- Worm wheel that turns a mop's spindle, anticlockwise seen from above while mopping, and lifts it when the motor reverses.
- Datum (mm): spindle axis, floor z 0.
- Worm: one start, right-handed, module 0.6, 8 pitch diameter, axis z 41.5, 17.5 away; reduction 45.
- Bearings: bore 12, z 33 to 38; bore 20, z 45 to 49.
- Spindle: 6 across, slides inside. A spring, 7.5 outside, pushes it down from z 42 with 3.2 N.
- Its cross pin, 2.5 × 24, lies at z 53.5 with the mop on the floor. It must be free to go 3 lower, and climb 8 within half a turn in reverse, when a brake holds it.
- The brake's sleeve, bore 20, surrounds this part above z 49.4 and rests on it at z 62.8.
- 0.10 N m mopping, 0.4 N m in a jam; the spindle must still slide while mopping. Greased.
- 100,000 a year.

Acetal suits a brass or steel worm and a sliding pin. The body is moulded, but the 45 teeth are hobbed afterwards: they slant by the worm's lead angle, atan(0.6 / 8) = 4.3°, and would not come straight out of a mould.

Above the teeth stands a crown between radius 7 and 10, with two ramps of 30 mm lead. Turning 96° under the held pin lifts it 30 × 96 / 360 = 8 mm. The ramps run on 36° the other way, which gives the 3 mm below floor level. Upright faces at both ends drive the pin.

The crown is wide for a reason. At its mean radius of 8.5 mm, 0.10 N m needs 12 N, and friction of 0.2 resists sliding with 2.4 N, less than the spring's 3.2 N. Driven by flats at 3 mm, the spindle would stick with nearly 7 N.

The spindle runs in a 6.15 mm bore from z 42 to 49. Below it, a wider bore houses the spring. Both journals are 0.02 to 0.04 mm over size and press into their bearings.

The part in build123d (millimetres):

```python
"""Left mop wheel."""

import math
from functools import cache
from build123d import *

DRAFT = 0.6
RUN = 0.15
PINION_THIN = 0.07
ROLLER_L = 147
TWIST = 90
WORM_MODULE = 0.6
WORM_TEETH = 45
WORM_D = 8
WORM_Z = 41.5
MOP_SPRING_TOP = 42
LIFT_LEAD, LIFT_TURN, LIFT_SLACK, LIFT_PIN_Z = 30, 96, 36, 53.5  # 8 up; the ramps run on 3 below the floor's level, so that the spring presses the pad
LIFT_PIN_D = 2.5
CROWN_R = (7, 10)
CROWN_TOP = 62.8
MOP_BEARING_Z = (33, 45)


def polar(r, angle, centre=(0, 0)):
    return centre[0] + r * math.cos(math.radians(angle)), centre[1] + r * math.sin(math.radians(angle))


def circles(d, *centres):
    with BuildSketch() as s:
        with Locations(*(centres or [(0, 0)])):
            Circle(d / 2)
    return s.sketch


def outline(corners, r=0):
    """A polygon; a corner is (x, y), rounded by r, or (x, y, its own radius)."""
    if sum(p[0] * q[1] - q[0] * p[1] for p, q in zip(corners, corners[1:] + corners[:1])) < 0:
        corners = corners[::-1]
    with BuildSketch() as s:
        Polygon(*[c[:2] for c in corners], align=None)
        for c in corners:
            if radius := c[2] if len(c) > 2 else r:
                fillet(s.vertices().sort_by_distance((*c[:2], 0))[0], radius)
    return s.sketch


def rect(x0, y0, x1, y1, r=0, more=0):
    x0, y0, x1, y1 = min(x0, x1) - more, min(y0, y1) - more, max(x0, x1) + more, max(y0, y1) + more
    return outline([(x0, y0), (x1, y0), (x1, y1), (x0, y1)], r)


def teeth(module, count, shift=0.0, thin=PINION_THIN):
    """An involute gear of 20 degrees, with a tooth on +x."""
    pitch, pressure = module * count / 2, math.radians(20)
    base, root, tip = pitch * math.cos(pressure), pitch + module * (shift - 1.25), pitch + module * (shift + 1)
    involute = lambda a: math.tan(a) - a
    half = lambda r: math.degrees((math.pi / 2 + 2 * shift * math.tan(pressure) - thin) / count + involute(pressure) - involute(math.acos(min(base / r, 1))))
    low, step, edges = max(base, root), 360 / count, []
    for k in range(count):
        at = lambda r, side: polar(r, k * step + side * half(r))
        for side in (-1, 1):
            edges.append(Edge.make_three_point_arc(at(low, side), at((low + tip) / 2, side), at(tip, side)))
            if root < low:
                edges.append(Edge.make_line(at(root, side), at(low, side)))
        edges.append(Edge.make_three_point_arc(at(tip, -1), at(tip, 0), at(tip, 1)))
        edges.append(Edge.make_three_point_arc(at(root, 1), polar(root, (k + 0.5) * step), polar(root, (k + 1) * step - half(root))))
    face = Face(Wire(edges))
    return face if face.normal_at().Z > 0 else -face


def drafted(shape, z0, z1, lean=DRAFT, on=Plane.XY):
    """The sketch extruded from z0 to z1 over a plane; it narrows by lean on its way."""
    way, solids = on.z_dir * (1 if z1 > z0 else -1), []
    for face in shape.faces():
        with BuildPart() as p:
            extrude(on.offset(z0).location * face, abs(z1 - z0), dir=way, clean=False)
            if lean:
                draft([f for f in p.faces() if abs(f.normal_at().dot(way)) < 0.5], Plane(on.offset(z0).origin, z_dir=way), lean)
        solids += p.solids()
    return solids


def pocket(shape, z0, z1, lean=DRAFT, on=Plane.XY):
    add(drafted(shape, z0, z1, lean, on), mode=Mode.SUBTRACT)


def cut(*features):
    add([solid for feature in features for solid in feature], mode=Mode.SUBTRACT)


def revolved(profile, centre=(0, 0), arc=360):
    """A profile of (r, z) corners, turned about an upright axis."""
    with BuildPart() as p:
        revolve(Plane.XZ.location * outline(profile), Axis.Z, arc)
    return Pos(*centre) * p.part


def mirrored(part, about):
    with BuildPart() as p:
        add(part.mirror(about))
    return p.part


LENGTHWISE = Plane.XZ  # a sketch's x is x, its y is z, and it is extruded forward


def twisted(section, length=ROLLER_L, twist=TWIST / ROLLER_L):
    return Solid.extrude_linear_with_rotation(section.faces()[0], (0, 0, 0), (0, 0, length), twist * length)


@cache
def mop_wheel_blank(side):
    """A worm wheel whose crown has two lifting ramps. They drive both ends of the pin, so far out that the spindle still slides under its torque."""
    if side < 0:
        return mirrored(mop_wheel_blank(1), Plane.XZ)
    (low, high), (inner, outer), top, pin_r = MOP_BEARING_Z, CROWN_R, CROWN_TOP, LIFT_PIN_D / 2
    tip, seat, rise = WORM_MODULE * (WORM_TEETH / 2 + 1), high + BEARINGS[6704][2], LIFT_LEAD / 360
    first, last, under = 4 - LIFT_SLACK, LIFT_TURN + 3, pin_r * math.hypot(1, LIFT_LEAD / (2 * math.pi * inner)) + 0.01
    with BuildPart() as wheel:
        add(revolved([(4.65, low), (5.7, low), (6.01, low + 0.4), (6.01, low + 5), (6.9, low + 5), (7, WORM_Z - 0.3), (tip - 3.1, WORM_Z - 0.3), (tip - 3, WORM_Z - 2.5), (tip, WORM_Z - 2.5), (tip, WORM_Z + 2.5),
                      (outer + 1, WORM_Z + 2.5), (outer + 1, high), (outer + 0.02, high), (outer + 0.02, high + 2.9), (outer - 0.05, seat), (outer - 0.3, top), (inner + 0.3, top), (inner, WORM_Z + 2.5),
                      (4.9, WORM_Z + 2.5), (4.8, seat), (3 + RUN / 2, seat), (3 + RUN / 2, MOP_SPRING_TOP), (4.5, MOP_SPRING_TOP)]))
        ramp = Solid.sweep((LENGTHWISE.location * rect(inner - 1, 0, outer + 1, 15)).faces()[0], Wire([Edge.make_helix(LIFT_LEAD, rise * (last - first), outer)]), is_frenet=True)
        cut([Pos(0, 0, LIFT_PIN_Z - under + rise * first) * Rot(0, 0, first + half) * ramp for half in (0, 180)])
        for a in (-LIFT_SLACK, LIFT_TURN):  # the faces that drive the pin at both ends of the ramps
            pocket(Rot(0, 0, a) * rect(-outer, -pin_r, outer, pin_r, more=0.02), LIFT_PIN_Z - pin_r - 0.02 + rise * a, top, -DRAFT)
    return wheel.part


def mop_wheel(side):
    """On either side the teeth are right-handed, at the worm's lead angle."""
    twist = math.degrees(WORM_MODULE / WORM_D / (WORM_MODULE * WORM_TEETH / 2))
    gaps = twisted(circles(WORM_MODULE * (WORM_TEETH + 4)) - teeth(WORM_MODULE, WORM_TEETH), 6, twist)
    with BuildPart() as wheel:
        add(mop_wheel_blank(side))
        cut([Pos(0, 0, WORM_Z - 3) * Rot(0, 0, -3 * twist) * gaps])
    return wheel.part


@cache
def make_left_mop_wheel():
    return mop_wheel(1)


BEARINGS = {683: (3, 7, 3), 688: (8, 16, 5), 6704: (20, 27, 4), 6800: (10, 19, 5), 6801: (12, 21, 5)}

result = make_left_mop_wheel()
```
